- A drone's folding arm is locked by a sleeve that slides back along the arm by hand. This part ends that travel.
- Datum: the outboard end of the joint's socket, which is 39 mm in diameter.
- The part sits on a carbon tube, 35 h9, directly against that end. A hose tie begins 5.5 mm further out.
- The sleeve's lip has a 39.3 mm bore and a 44 mm outside diameter. It must stop at the datum, while its O-ring, 4 mm behind the lip, is still on the socket.
- Load: a hard push by hand, taken as 200 N along the arm.
- The tube must not be drilled or notched here.
- Rain and spray; 1200 a year.

The tube can't be drilled, so the stop has to be bonded. I turn a plain ring from 6061-T6 and anodise it.

The bore is 35.1 mm, which slides over the 35 h9 tube and leaves a thin glue gap. A 0.5 mm lead-in at one end helps it on. At 3 mm long it leaves 2.5 mm before the hose tie. The straight bore gives π x 35 x 2.5 = 275 mm² of bond, so a 200 N push loads the glue to only 0.7 MPa.

The outside is 42 mm. That puts 1.35 mm of face in front of the sleeve's 39.3 mm lip all round, yet keeps the ring below the sleeve's 44 mm nose, where a hand won't catch on it.

The model, in CadQuery:

```python
"""Stop ring. z runs inboard from its outboard face; the end with the lead-in, at z = 3, lies against the joint's socket."""

import cadquery as cq

LEAD_IN = 0.5
SLIP = 0.1  # play of a tube in its socket
TUBE_D = 35
SOCKET_BORE = TUBE_D + SLIP
STOP_RING_D, STOP_RING_L = 42, 3

# Bonded on the tube against the outboard end of the joint's socket, it stops the sleeve while the sleeve's O-ring is still on the socket
result = (
    cq.Workplane("XY")
    .circle(STOP_RING_D / 2)
    .circle(SOCKET_BORE / 2)
    .extrude(STOP_RING_L)
    .faces(">Z")
    .edges(cq.selectors.RadiusNthSelector(0))
    .chamfer(LEAD_IN)
)
```
